Design the folding blade for the clockwise rotors (seen from above) of a spraying drone. Each rotor has two.
- The blade turns on a 14 mm bush, 15 mm long, 40 mm from the rotor's axis. A sprung washer sits in 1 mm of room above it and another below. The clamp over the bush is 30 mm across.
- Tip radius: 686 mm.
- It lifts 60 N in hover at about 1,650 rpm, and must stand 2,200 rpm.
- It swings 106° to either side for packing.
- Pairs must stay balanced through wet and dry weather, in pesticide mist.
- 240,000 a year. The maker doesn't run carbon-filled plastics.

Without carbon filling, the blade needs another stiff plastic that doesn't take up water and change weight. PPS-GF40 is both, and 240,000 a year calls for moulding.

The eye is 27 mm across and 13 mm thick, which leaves the washers their room. Its bore clears the bush by 0.2 mm. At 2,200 rpm a blade of about 0.27 kg, with its centre of mass some 0.3 m out, pulls 4.3 kN. The eye's two sides offer (27 - 14.2) x 13 = 166 mm2, so they see 26 MPa. The fluted neck also bends, and is estimated at 65 MPa, still to be tested.

The chord grows from 25 mm at the bolt to 84 mm, then falls to 33 mm at the tip. Pitch falls from 18° to 7°, as the air meets the tip faster.

The neck is 12.4 mm thick. Two flutes from below core it and leave three ribs under a 4.5 mm skin. Further out it is 6.5 mm or less and moulds solid. Flutter is still to be tested on a spin rig.

The model, in build123d:

```python
"""Blade CW. The origin is on the bush's axis, 40 mm from the rotor's, at half the eye's thickness; x runs to the tip, z up."""

import math
from build123d import *

ADD = Mode.ADD
CUT = Mode.SUBTRACT
ASIDE = Mode.PRIVATE
HERE = Location()
DRAFT = math.tan(math.radians(1.2))
ROTOR_RADIUS = 686
BLADE_BOLT_X = 40
BLADE_BOLT_D = 8
EYE_T = 13
WASHER_T = 1
BLADE_BUSH = (14, BLADE_BOLT_D + 0.1, EYE_T + 2 * WASHER_T)  # the bolt is tightened on it with 25 N m, and the blade turns on it
BLADE = [(0, 25, 0, 12.4), (10, 27.5, 0, 12.4), (20, 31, 1.5, 12.4), (48, 48, 11, 10.5), (85, 70, 16, 7.5), (110, 79, 17.5, 6.5), (135, 84, 18, 6.5), (170, 84, 17.5, 6.5), (210, 81, 16, 6.5),
         (255, 77, 14.5, 6.5), (300, 73, 13, 6.5), (400, 62, 11, 6.4), (500, 51, 9, 5), (585, 42, 8, 3), (620, 37, 7.5, 2.4), (ROTOR_RADIUS - BLADE_BOLT_X, 33, 7, 2)]
AEROFOIL = [(0, 0, 0), (0.04, 0.62, 0.52), (0.13, 0.94, 0.84), (0.3, 1, 0.99), (0.55, 0.72, 1), (0.8, 0.2, 0.87), (0.93, 0.06, 0.5), (1, 0, 0)]
BLADE_LAND, BLADE_CAMBER, BLADE_AXIS = 0.8, 0.04, 0.36
BLADE_NECK, BLADE_BLEND, BLADE_SWEEP = 20, 85, 210
BLADE_EYE, BLADE_HEEL, BLADE_SKIN = 27, 13.1, 4.5  # the gate is trimmed on the flat heel
BLADE_FLUTES = ([(10.5, 2.3), (48, 4), (108, 13), (108, 26), (75, 23), (48, 18.5), (20, 10), (5, 9.5)],
                [(10.5, -2.3), (5, -9.5), (20, -10), (48, -15), (108, 1), (108, 8), (48, -1)])  # core the neck from below, and leave three ribs


def pt(place, x=0, y=0, z=0):
    return (place * Pos(x, y, z)).position


def each(at):
    return [at] if isinstance(at, Location) else list(at)


def both_sides(half):
    return [*half, *[(p[0], -p[1], *p[2:]) for p in reversed(half)]]


def corners(points, r=0, inset=0):
    """Start, middle and end of each rounded corner of a polygon. A point's third number is its own radius."""
    flat = [Vector(p[0], p[1]) for p in points]
    sense = math.copysign(1, sum(a.cross(b).Z for a, b in zip(flat, flat[1:] + flat[:1])))
    for k, point in enumerate(flat):
        a, b = (point - flat[k - 1]).normalized(), (flat[(k + 1) % len(flat)] - point).normalized()
        turn = math.atan2(a.cross(b).Z, a.dot(b)) * sense
        inward = Vector(-a.Y - b.Y, a.X + b.X).normalized() * sense
        point += inward * (inset / math.cos(turn / 2))
        radius = points[k][2] if len(points[k]) > 2 else r
        radius = max(radius - inset * math.copysign(1, turn), 0.3) if radius else 0
        run = radius * math.tan(abs(turn) / 2)
        yield point - a * run, point + inward * math.copysign(radius / math.cos(turn / 2) - radius, turn), point + b * run


def sketch(points, r=0, inset=0):
    """A polygon with rounded corners, drawn in by inset."""
    bends, edges = list(corners(points, r, inset)), []
    for (start, middle, end), following in zip(bends, bends[1:] + bends[:1]):
        if (end - start).length > 1e-6:
            edges.append(Edge.make_three_point_arc(start, middle, end))
        edges.append(Edge.make_line(end, following[0]))
    return Face(Wire(edges))


def extruded(points, z0, z1, r=0, at=HERE, mode=ADD):
    face = Pos(0, 0, z0) * sketch(points, r)
    face = face if face.normal_at().Z > 0 else -face
    return extrude([place * face for place in each(at)], z1 - z0, mode=mode)


def patterned(solid, at, mode):
    solids = [place * solid for place in each(at)]
    if mode == ASIDE:
        return solids[0] if isinstance(at, Location) else solids
    return add(solids, mode=mode)


def revolved(profile, at=HERE, mode=ADD):
    """A profile of (radius, z) turned about z."""
    return patterned(revolve(Plane.XZ * sketch(profile), Axis.Z, mode=ASIDE).solid(), at, mode)


def drafted(points, levels, r=0, at=HERE, mode=ADD):
    """An outline lofted through levels of (z, inset)."""
    return patterned(loft([Pos(0, 0, z) * sketch(points, r, inset) for z, inset in levels], ruled=True, mode=ASIDE).solid(), at, mode)


def taper(z0, z1, inset=0, draft=DRAFT):
    return [(z0, inset), (z1, inset + abs(z1 - z0) * draft)]


ON_XZ = Plane.XZ.location


def aerofoil(row, turn, face):
    """Points from leading to trailing edge on the upper (1) or lower (-1) face, or on the camber line (0)."""
    x, chord, angle, t = row
    blend = min(max(x - BLADE_NECK, 0) / BLADE_BLEND, 1)
    section = Pos(x, 0, 0) * Rot(turn * angle, 0, 0)
    lead = 0.5 + (BLADE_AXIS - 0.5) * min(x / BLADE_SWEEP, 1) ** 1.5
    shares = [(s, blend * wing + (1 - blend) * neck) for s, wing, neck in AEROFOIL]
    return [pt(section, 0, turn * (lead - s) * chord, 4 * BLADE_CAMBER * blend * chord * s * (1 - s) + face * share * (t - BLADE_LAND) / 2) + Vector(0, 0, face * BLADE_LAND / 2)
            for s, share in shares]


def blade_section(row, turn):
    upper, lower = aerofoil(row, turn, 1), aerofoil(row, turn, -1)
    steps = [s ** 0.8 for s, *_ in AEROFOIL]
    return Face(Wire([Edge.make_spline(upper, parameters=steps), Edge.make_line(upper[-1], lower[-1]), Edge.make_spline(lower, parameters=steps), Edge.make_line(lower[0], upper[0])]))


def wing(turn):
    return loft([blade_section(row, turn) for row in BLADE], mode=ASIDE).solid()


turn = -1

r, half, bore = BLADE_EYE / 2, EYE_T / 2, BLADE_BUSH[0] / 2 + 0.1
with BuildPart() as part:
    add(wing(turn))
    revolved([(0, -half), (r - 0.1, -half), (r, 0), (r - 0.1, half), (0, half)], Rot(0, 0, 180))
    extruded([(-BLADE_HEEL, 0), *both_sides([(0.07 - BLADE_HEEL, half), (-r, half)])], -r, r, at=ON_XZ, mode=CUT)
    revolved([(0, -half), (bore + 0.1, -half), (bore, 0), (bore + 0.1, half), (0, half)], mode=CUT)
    for flute in BLADE_FLUTES:
        add(drafted([(x, turn * y) for x, y in flute], taper(-10, 10), 1, mode=ASIDE) & Pos(0, 0, -BLADE_SKIN) * wing(turn), mode=CUT)

result = part.part
```
